Inside a fast air valve a plastic piston closes on a metal seat, and this soft piece makes the seal. Measured from the floor of the piston's recess: the recess is 28.5 mm across and 2.5 mm deep. In its middle stands a steel sleeve, 6 mm outside and 2.5 mm high, and a 12 mm washer is screwed down on that sleeve to hold your part. The seat is a flat ring, 19 mm inside and 23 mm outside, on the same axis. The piston itself must never touch it.

Air is at up to 9 bar, shop quality with traces of oil and water. A spring adds 34 N when shut. The valve opens within milliseconds, and the pad must not be blown out. Twenty a year plus spares.

A flat ring of NBR seals here and stands oil and damp. It is laser-cut from 3 mm sheet, so spares cost little and need no mould.

Thickness is the main choice. At 3 mm the pad stands 0.5 mm out of the 2.5 mm recess, so rubber meets the seat and the piston stays off it. The washer comes down on the 2.5 mm sleeve and therefore squeezes the pad's middle by 0.5 mm, a sixth, every time. That holds it against the air blast without depending on how hard the screw is tightened.

The outside is 28 mm, 0.25 mm clear of the recess all round and 2.5 mm wider than the seat's ring. The hole is 6.2 mm, an easy fit on the sleeve.

When shut, 9 bar over the 23 mm circle gives 374 N, and with the spring 408 N. On the ring's 132 mm² that is 3.1 MPa, over three times the air pressure, so it seals.

The model, in CadQuery:

```python
"""Valve pad."""

import cadquery as cq

PAD_D = 28
PAD_T = 3
PAD_SLEEVE = 6

result = (
    cq.Workplane("XY")
    .circle(PAD_D / 2)
    .circle((PAD_SLEEVE + 0.2) / 2)
    .extrude(PAD_T)
)
```
